We need the end plate that supports the free end of a slide's ball screw. The screw must be able to grow lengthwise. Datum: x outward from the rail's end face, y from its middle, z from its base.

The screw's axis is at z 31.5. It carries a 26 × 8 bearing from x 0 to 8, then a circlip to x 9. Its 10 mm journal ends at x 14.

The rail offers M5 threads at y ±36.5, z 15 and 37, and 4 mm dowels standing out 5 mm at y ±38, z 26. Leave 0.2 mm float each way; the nut centres the plate. Two buffers screw on with M3 at y ±22.5, z 27, and push outward with 4,500 N together. A 6.5 mm grease nipple enters 4 mm at y 17, z 39.

A cover rests at z 62, with M4 at x 6, y ±22. Its lips start at y ±41.5, reach down to z 58.5 and end at x 12. Yearly need: 1,000.

Only radial load and buffer blows reach this plate, so 12 mm of C45 is enough. It is milled from flat bar and blackened. The bearing seat is bored from the rail face, in the same set-up as that face, so the two are square.

The seat is 26 mm across and 10 mm deep. Bearing and circlip take 9 mm, which leaves 1 mm for the screw to grow before anything touches. An 11 mm hole lets the 10 mm journal through with 0.5 mm all round.

The M5 heads sit in notches 10 mm wide and 6.5 mm deep, open to the sides. Under them 5.5 mm of steel remains, and a full buffer blow puts 1,125 N on each screw. Dowel holes of 4.4 mm give the float. The rebates for the cover's lips run right through the thickness, because the lips end flush with the outer face. A pocket 8 mm across and 8 deep clears the nipple.

The model, in build123d:

```python
"""Floating housing."""

import math
from build123d import *

RAIL_L = 440
EDGE = 0.5  # broken edges and lead-ins
BOLT_Y = 36.5
BOLT_Z = (15, 37)
DOWEL_Y = 38
DOWEL_Z = 26
DOWEL_SLIP = 4.4
PORT_Y = 17
PORT_Z = 39
AXIS_Z = 31.5
HOUSING_W, HOUSING_BOTTOM, HOUSING_TOP = 85, 0.5, 62
FLOATING_T = 12
REBATE_Y = 41
REBATE_Z = 57.5
REBATE_R = 2.5
BOLT_HOLE = 5.5
BOLT_SUNK = 6.5
BOLT_NOTCH = 10
BEARING_D = 26
FLOATING_DEEP, FLOATING_HOLE = 10, 11
BUFFER_Y = 22.5
BUFFER_Z = 27
BUFFER_M = 3
BUFFER_DEEP = 6
NIPPLE_POCKET, NIPPLE_POCKET_DEEP = 8, 8  # a grease nipple dips in here when the buffers give
COVER_HOLES, COVER_M, COVER_DEEP = (RAIL_L + FLOATING_T, 44), 4, 7.5
PITCH = {2.5: 0.45, 3: 0.5, 4: 0.7, 5: 0.8, 6: 1}  # ISO coarse threads
TAP_DRILL = {2.5: 2.05, 3: 2.5, 4: 3.3, 5: 4.2, 6: 5}
RUN_OUT = 2.5  # pitches of drilled hole under a blind thread
DOWN = (Align.CENTER, Align.CENTER, Align.MAX)
SIDES = (-1, 1)
BOLTS = [(s * BOLT_Y, z) for s in SIDES for z in BOLT_Z]
DOWELS = [(s * DOWEL_Y, DOWEL_Z) for s in SIDES]
BUFFERS = [(s * BUFFER_Y, BUFFER_Z) for s in SIDES]


def end_face(x, way):
    """A plane across the slide at x that looks along way; its own y is the height."""
    return Plane((x, 0, 0), x_dir=(0, way, 0), z_dir=(way, 0, 0))


def hole(d, depth):
    """A plain hole under each current location."""
    Cylinder(d / 2, depth, align=DOWN, mode=Mode.SUBTRACT)


def tapped(m, depth):
    """A blind thread under each current location, with its drilled run-out."""
    hole(m, depth)
    hole(TAP_DRILL[m], depth + RUN_OUT * PITCH[m])


def lead_in(d, size=EDGE):
    """A 45 degree chamfer at the mouth of a hole under each current location."""
    Cone(d / 2, d / 2 + size, size, align=DOWN, mode=Mode.SUBTRACT)


def housing_plate(thick, rebate):
    """The plate without its bearing seat and the notches for the screws' heads. The face at x = 0 lies against the rail."""
    with BuildPart() as plate:
        with BuildSketch(Plane.YZ) as outline:
            with Locations((0, HOUSING_BOTTOM)):
                Rectangle(HOUSING_W, HOUSING_TOP - HOUSING_BOTTOM, align=(Align.CENTER, Align.MIN))
            chamfer(outline.vertices().group_by(Axis.Y)[0], EDGE)
        extrude(amount=thick)
        with BuildSketch(Plane.XY.offset(REBATE_Z)):
            with Locations([(0, s * (REBATE_Y + REBATE_R)) for s in SIDES]):
                SlotOverall(2 * rebate, 2 * REBATE_R)
        extrude(amount=HOUSING_TOP - REBATE_Z, mode=Mode.SUBTRACT)
        with Locations(end_face(0, -1)):
            with Locations(BOLTS):
                hole(BOLT_HOLE, thick)
            with Locations(DOWELS):
                hole(DOWEL_SLIP, thick)
                lead_in(DOWEL_SLIP, 0.3)
            with Locations(BUFFERS):
                tapped(BUFFER_M, BUFFER_DEEP)
            with Locations((-PORT_Y, PORT_Z)):
                hole(NIPPLE_POCKET, NIPPLE_POCKET_DEEP)
        with Locations([((COVER_HOLES[0] - RAIL_L) / 2, s * COVER_HOLES[1] / 2, HOUSING_TOP) for s in SIDES]):
            tapped(COVER_M, COVER_DEEP)
    return plate.part


with BuildPart() as housing:
    add(housing_plate(FLOATING_T, FLOATING_T + REBATE_R))
    with Locations(end_face(0, -1)):
        with Locations((0, AXIS_Z)):
            hole(FLOATING_HOLE, FLOATING_T)
            hole(BEARING_D, FLOATING_DEEP)  # H7, the 6000 bearing slides in it
            lead_in(BEARING_D, 0.3)
    with BuildSketch(end_face(FLOATING_T, 1)):  # open notches for the screws' heads
        with Locations([(math.copysign(HOUSING_W / 2, y), z) for y, z in BOLTS]):
            SlotCenterToCenter(HOUSING_W - 2 * BOLT_Y, BOLT_NOTCH)
    extrude(amount=-BOLT_SUNK, mode=Mode.SUBTRACT)

result = housing.part
```
